A telescopic drive shaft slides on two hard-anodised 15 mm square bars, and one of these pieces runs dry on each. It sits in a jaw 18 mm high that opens outward: from the shaft's axis the jaw's back is at 11.4 mm, its mouth at 30 mm and the bar's centre at 23 mm, and its walls stand 11.5 and 11.9 mm from the bar's middle. The jaw's two inner corners have a radius of 3 mm. Through the further wall an M6 set screw points at the bar, 24 mm from the axis, to take up wear and to keep the piece in place. Each bar receives 152 N sideways at full torque; 120 are needed a year.

Acetal runs dry on hard anodising, and the load is low: 152 N over about 200 mm² of leg is 0.8 MPa. The shape is a channel with 4 mm walls, 16 mm high, milled from both ends.

The way is 15.03 mm across, so the shoe starts with 0.03 mm of play, and its back stands 0.1 mm off the bar. The two legs guide across the bar and carry the torque. In the direction from one bar to the other, the backs of the two shoes guide, with 0.1 mm of play to either side.

A plain channel would be too stiff to adjust. A Ø4 relief in each inner corner thins the root of the leg to about 2 mm, which makes a hinge, and the set screw then closes one leg on the bar. The reliefs also clear the bar's edges.

The screw stands in a dimple of Ø6.1, 2 mm deep, which stops the shoe from sliding out of its jaw along the bar or outward.

The model, in build123d:

```python
"""Slide shoe. x from the shaft's axis. Its legs hinge at the two corner reliefs; the set screw stands in the dimple."""

from build123d import *

BAR = 15
BAR_X = 23
SLIDER_W = 60
SHOE_T, SHOE_H, SHOE_R, SHOE_RELIEF, SHOE_PLAY, SHOE_END_PLAY = 4, 16, 3.5, 4, 0.03, 0.1  # a plastic shoe round each bar, its play as set
GIB_X = 24
GIB_DIMPLE = (6.1, 2)


def face_at(point, normal):
    return Plane(origin=point, z_dir=normal).location


def rounded_outline(corners):
    """A face from (x, y, corner radius) points."""
    with BuildSketch(mode=Mode.PRIVATE) as flat:
        Polygon(*[c[:2] for c in corners], align=None)
        for x, y, radius in corners:
            if radius:
                fillet(flat.vertices().sort_by_distance((x, y, 0))[0], radius)
    return flat.sketch


SHOE_WAY = (BAR_X - BAR / 2 - SHOE_END_PLAY, (BAR + SHOE_PLAY) / 2)  # (x, y) of a corner inside a shoe
SHOE_BACK, SHOE_HALF = SHOE_WAY[0] - SHOE_T, SHOE_WAY[1] + SHOE_T


def shoe_outline():
    return [(SLIDER_W / 2, SHOE_HALF, 0), (SHOE_BACK, SHOE_HALF, SHOE_R), (SHOE_BACK, -SHOE_HALF, SHOE_R), (SLIDER_W / 2, -SHOE_HALF, 0)]


x, y = SHOE_WAY
with BuildPart() as shoe:
    with BuildSketch():
        add(rounded_outline(shoe_outline()))
        with Locations((x, 0)):
            Rectangle(SLIDER_W, 2 * y, align=(Align.MIN, Align.CENTER), mode=Mode.SUBTRACT)
        with Locations((x, -y), (x, y)):
            Circle(SHOE_RELIEF / 2, mode=Mode.SUBTRACT)
    extrude(amount=SHOE_H / 2, both=True)
    with Locations(face_at((GIB_X, SHOE_HALF, 0), (0, 1, 0))):
        Hole(GIB_DIMPLE[0] / 2, GIB_DIMPLE[1])

result = shoe.part
```
